- What it does: closes the driven end of a robot vacuum cleaner's main brush and passes the drive to it.
- Datum: the end face of the brush's aluminium core, z outward along its axis.
- Core: 16 mm across, bore 8 mm, with four T-slots. Their wide part lies between radius 5.2 and 6.8 mm and is 4 mm wide. The slots stand at 0, 90, 180 and 270° at 3 mm depth and turn 0.62° per mm, anticlockwise toward the face seen from outside.
- Brush strips in the slots end 3 mm below the face and must not creep out.
- Drive shaft: a steel hexagon, 5 mm across flats, from z 6.4 to 10.7, then a collar of 8 mm.
- The owner frees the brush by sliding it 4.6 mm away from the shaft.
- Torque 0.056 N·m, 0.155 N·m in a jam, at 900 rpm; dust and hair.
- One per robot, 100,000 a year.

The cap has three tasks: centre, drive and retain. A hollow spigot 8 mm long centres it in the core's bore, with a few hundredths of play for glue. Four dogs stand in the ends of the T-slots. They carry the torque, so the glue doesn't have to: in a jam each takes 155 / (4 × 6) = 6.5 N. They are 2.8 mm long, so they stop 0.2 mm short of the strips and keep them in. Being so short they can be straight. I only turn them by 1° to sit in the twisted slots.

A flange 20 mm across covers the core's end. Outside it a 10 mm neck ends at z 10.4, 0.3 mm from the collar. Its hexagon socket is 5.2 mm across at the mouth and takes in 4 mm of the shaft, so the 4.6 mm slide frees it. A cone at the mouth helps the owner find the shaft.

Nylon is tough enough for the socket, and moulding forms all of this in one piece.

CAD program (CadQuery, mm):

```python
"""Drive cap."""

import math
import cadquery as cq

WALL = 2.4
LEAST_DRAFT = 0.6
HEX = 5
TUBE_HALF = 76
ROW_HALF = 73
ROW_TWIST = 90
TUBE_BORE, SLOT_R, SLOT_HALF = 8, (5.2, 6.8), (2, 1.2)  # the core's T-slots: floor and lip; foot and neck
TUNNEL_END = 92
BRUSH_SHAFT_Z = (-9.6, -5.3, -3.8, WALL + 0.2)

TWIST = ROW_TWIST / (2 * ROW_HALF)  # degrees a millimetre
CAP_FOOT = [(2.3, -8), (TUBE_BORE / 2 - 0.4, -8), (TUBE_BORE / 2 - 0.1, -7.4), (TUBE_BORE / 2 - 0.02, 0), (10, 0), (10, 1.6)]  # spigot and flange


def cap_dogs():
    """They stand in the ends of the core's slots, drive it and keep the strips in."""
    long = TUBE_HALF - ROW_HALF - 0.2
    return (
        cq.Workplane("XY")
        .polarArray(sum(SLOT_R) / 2, (TUBE_HALF - ROW_HALF - long / 2) * TWIST, 360, 4)
        .rect(SLOT_R[1] - SLOT_R[0] - 0.4, 2 * (SLOT_HALF[0] - 0.2))
        .extrude(-long)
    )


end = TUNNEL_END + BRUSH_SHAFT_Z[1] - 0.3 - TUBE_HALF

socket = (
    cq.Workplane(cq.Plane((0, 0, end), (1, 0, 0), (0, 0, -1)))
    .polygon(6, 2 * (HEX + 0.2) / math.sqrt(3))
    .extrude(end - 1.6, taper=LEAST_DRAFT)
)
lead_in = cq.Workplane(obj=cq.Solid.makeCone(3.4, 3.4 - 0.71, 0.71, cq.Vector(0, 0, end + 0.01), cq.Vector(0, 0, -1)))

cap = (
    cq.Workplane("XZ")
    .polyline([(0, -1), (2.1, -1), *CAP_FOOT, (5, 1.6), (4.8, end), (0, end)])
    .close()
    .revolve(360, (0, 0, 0), (0, 1, 0))
    .union(cap_dogs())
    .cut(socket)
    .cut(lead_in)
)

result = cap
```
